In a screen printer, a polyurethane blade 36 mm wide and 5 mm thick is clamped against a holder, and this part is the loose half of the clamp. Heights are from the blade's printing edge. The blade reaches up to 26 mm, where it butts against a step of the 40 mm wide holder. The step's front face stands 4.5 mm in front of the blade's seat and is free up to 29 mm. Two M4 threads in the holder lie 12 mm either side of the middle at 21 mm; the screws pass through the blade. At least 7 mm of blade must stay free to flex. An upward push of 80 N goes into the step. The blade is changed often and washed with solvent. Sixty a year.

Since the step takes the push, this part only has to press the blade evenly. It bears on the step's face above and on the blade below. Flat on the step, it leaves a gap of 4.5 mm, which squeezes the 5 mm blade by a tenth. The step alone doesn't keep it flat when the screws are drawn hard; that takes the two sleeves described below.

A flat plate is enough: 40 mm wide like the holder, from 8 to 28.5 mm high, so 8 mm of blade stays free. Two 4.5 mm holes match the threads.

The thickness is 3 mm. With an assumed modulus of 6 MPa, the squeezed blade pushes back at 0.6 MPa. Below the screws that is 0.6 × 36 × 13 = 280 N on a 6.5 mm lever. The section through the holes has 31 × 3² / 6 = 46.5 mm³, so the stress is 39 MPa if the blade can spread freely. Held by friction on both faces, it has a shape factor of 36 × 18 / (2 × 54 × 5) = 1.2 and is up to 1 + 2 × 1.2² = 3.9 times as stiff. The stress is then 152 MPa, still within the 240 MPa yield of 6061-T6.

With the step alone, the clamp doesn't press evenly once the screws are tight, because below the step only the blade stops this part. The blade's 0.6 × 36 × 18 = 389 N acts 9 mm below the step's lower edge and the screws pull 5 mm below it. So the plate lies flat at 389 × 9 / 5 = 700 N, which is 350 N a screw, or up to 1370 N with friction. An M4 screw drawn to 2 N m pulls about 2500 N, which tips the plate and pinches the blade's lower end. So each screw gets a steel sleeve round it, 4.5 mm long, 7 mm outside and 4.3 mm inside, which is ordered with this plate, and the blade's designer is asked for 7 mm holes to take them. The gap then stays at 4.5 mm however hard the screws are drawn, and a flat plate is still enough.

It is laser cut with 1 mm corner radii, which spare fingers during blade changes, and anodised.

CAD program (FreeCAD, mm):

```python
"""Squeegee jaw."""

import FreeCAD as App
import Part
from FreeCAD import Vector

CLEARANCE = {3: 3.4, 4: 4.5, 5: 5.5, 6: 6.6, 8: 9}
HOLDER_W = 40
HOLDER_ZS = (8, 28.5)
JAW_Y, JAW_T, JAW_SCREW_X, JAW_SCREW_Z = -3, 3, 12, 21


def both(size):
    return (-size, size)


def block(xs, ys, zs):
    return Part.makeBox(abs(xs[1] - xs[0]), abs(ys[1] - ys[0]), abs(zs[1] - zs[0]),
                        Vector(min(xs), min(ys), min(zs)))


def drill(shape, spots, d, depth):
    return shape.cut([Part.makeCylinder(d / 2, depth, spot, Vector(0, 1, 0)) for spot in spots])


JAW_FACE_HOLES = [Vector(x, JAW_Y - JAW_T, JAW_SCREW_Z) for x in both(JAW_SCREW_X)]

jaw = block(both(HOLDER_W / 2), (JAW_Y - JAW_T, JAW_Y), HOLDER_ZS)
jaw = jaw.makeFillet(1, [e for e in jaw.Edges if e.BoundBox.YLength > JAW_T / 2])
# Behind each hole a steel sleeve round the screw keeps the plate 4.5 off the holder
jaw = drill(jaw, JAW_FACE_HOLES, CLEARANCE[4], JAW_T)

result = jaw
Part.show(result)
```
